- Lower bearing of a servo's output shaft, fixed in an aluminium deck. Datum: the deck's upper face, on the shaft's axis, z upward.
- Seat in the deck: 2.6 mm bore, 1.9 mm deep, open below to a sensor that must not be touched.
- Shaft: 1.386 mm, straight down to z -0.96, then a 118° cone. From the cone a 0.9 mm neck goes on to the sensor.
- Radial load 24 N at stall. A horn pushed on adds 30 N downward, to be caught after 0.04 mm.
- A gear turns on the same shaft at up to 2,000 rpm. Its underside is at z 0.84 and needs a face to run on, with 0.04 mm of play.
- Another wheel, 4.94 mm across, turns 4.2 mm to one side between z 0.14 and 0.64.
- Greased, dusty surroundings; 10,000 a year.

One turned piece does three jobs: radial bearing, thrust seat and running face for the gear above. Phosphor bronze suits a hardened steel shaft in grease.

The seat is 2.62 mm, a 0.02 mm press, and 1.8 mm long, so it ends 0.1 mm short of the sensor's room. The head is 0.8 mm high, which leaves the gear its 0.04 mm. Its 3.2 mm diameter rests on the deck and clears the neighbouring wheel by 0.13 mm.

The bore is 1.4 mm, for 0.014 mm of play before the bush is pressed in; the press closes it by up to about 0.008 mm within the deck, which leaves 0.006 mm. It is straight down to z -1.0, and the drill's 118° point leaves the cone that catches the shaft. Below it a 1.0 mm hole lets the neck through. 30 N on the ring between 1.386 and 1.0 mm is 42 MPa.

Head, bore, cone and seat are cut in one chucking, so they share an axis.

The model, in FreeCAD:

```python
"""Shaft bush. Lower bearing of the output; the cone at the foot of its bore takes the thrust when a horn is pushed on.

Here z = 0 is the bush's lower end; the deck's upper face, the brief's datum, is at z = 1.8.
"""

import math
import FreeCAD as App
import Part
from FreeCAD import Vector

HEIGHT = 21.45
LEAD_IN = 0.15
SMALL_CHAMFER = 0.1
HSS_POINT = 118
FACES = [0.5, 0.6, 1.0, 2.0]
BEARING_W = 2.5
LIP_T = 0.4
BEARING_Z = HEIGHT - LIP_T - BEARING_W
ABUTMENT_H = 0.55
THRUST_H = 0.1
END_PLAY = 0.04
WHEEL_GAP = 0.2
OUTPUT_Z = BEARING_Z - ABUTMENT_H - FACES[3]
THIRD_Z = OUTPUT_Z - WHEEL_GAP - FACES[2]
SECOND_Z = THIRD_Z - WHEEL_GAP - FACES[1]
FIRST_Z = SECOND_Z - WHEEL_GAP - FACES[0]
DECK_Z = FIRST_Z - END_PLAY - THRUST_H
SHANK_BORE = 1.4
BUSH_SEAT, BUSH_PRESS, BUSH_L, BUSH_HEAD_D, BUSH_HEAD_CHAMFER = 2.6, 0.02, 1.8, 3.2, 0.3
BUSH_HEAD_H = SECOND_Z - END_PLAY - DECK_Z  # the second gear runs on it
BUSH_BORE_L, TANG_WAY = 1.8, 1.0


def point_length(d, angle):
    return d / 2 / math.tan(math.radians(angle / 2))


r, head, top, c = (BUSH_SEAT + BUSH_PRESS) / 2, BUSH_HEAD_D / 2, BUSH_L + BUSH_HEAD_H, SMALL_CHAMFER
bore, tang = SHANK_BORE / 2, TANG_WAY / 2
bore_end = top - BUSH_BORE_L

# half section: up the outside, then down the bore, its drill point and the tang's way
profile = [
    (tang, 0),
    (r - c, 0),
    (r, 2 * c),
    (r, BUSH_L),
    (head, BUSH_L),
    (head, top - BUSH_HEAD_CHAMFER),
    (head - BUSH_HEAD_CHAMFER, top),
    (bore + LEAD_IN, top),
    (bore, top - LEAD_IN),
    (bore, bore_end),
    (tang, bore_end - point_length(SHANK_BORE - TANG_WAY, HSS_POINT)),
    (tang, 0),
]
section = Part.Face(Part.makePolygon([Vector(x, 0, z) for x, z in profile]))
bush = section.revolve(Vector(0, 0, 0), Vector(0, 0, 1), 360)

result = bush
Part.show(result)
```
